In a shaking incubator each 250 ml conical flask stands in a spring clamp, and this part lies between the glass and the clamp's flat steel base. The base is a disc of 64 mm diameter, screwed down by four screws on a 40 mm circle whose heads are 7.6 mm wide and stand 2.2 mm high; the flask rests on a ring from 42.5 to 61 mm in diameter, and the clamp's fingers begin to rise 40.8 mm from the middle. A flask a fifth full, 160 g in all, is pressed down by the fingers and pulls sideways with 3.5 N at 400 rpm, for days at up to 65 °C, with spills wiped off by detergent and 70% ethanol. Clamps get moved about the tray, so their screws should stay within reach; 1800 a year.

Without a mat the flask would stand on the four screw heads, because they reach out to a radius of 23.8 mm and its ring begins at 21.25 mm. The mat has to lift the glass above them and give it grip.

I use 3 mm EPDM sheet, which puts the heads 0.8 mm below the surface. EPDM withstands the warmth, the detergent and the ethanol.

The disc is 64 mm across like the steel under it, so it covers the flask's whole ring with 1.5 mm to spare and stays clear of the fingers. Four 9 mm holes leave 0.7 mm round each head. The screws can be turned and taken out through them with the mat bonded in place.

Outside the holes there remains an unbroken band 7.5 mm wide, on which most of the ring rests. A flat outline with webs of that width is cut in one stroke by a steel-rule die.

The model, in FreeCAD:

```python
"""Small mat."""

import math
import FreeCAD as App
import Part
from FreeCAD import Vector

GRID = 28.28
CLAMPS = {250: (0.46, 16, 2, 32, 37.5, 35, 1), 500: (0.46, 28, 2, 40, 46, 35, 1), 2000: (0.61, 30, 3.2, 70, 68, 20, 3)}
MAT_T, MAT_HOLE = 3, 9  # the flask stands on rubber, clear of the screws' heads


def clamp_screws(ml):
    r = CLAMPS[ml][-1] * GRID / math.sqrt(2)
    return [Vector(r, 0, 0), Vector(0, r, 0), Vector(-r, 0, 0), Vector(0, -r, 0)]


ml = 250

mat = Part.makeCylinder(CLAMPS[ml][3], MAT_T)
holes = [Part.makeCylinder(MAT_HOLE / 2, MAT_T + 2, p - Vector(0, 0, 1)) for p in clamp_screws(ml)]

result = mat.cut(holes)
Part.show(result)
```
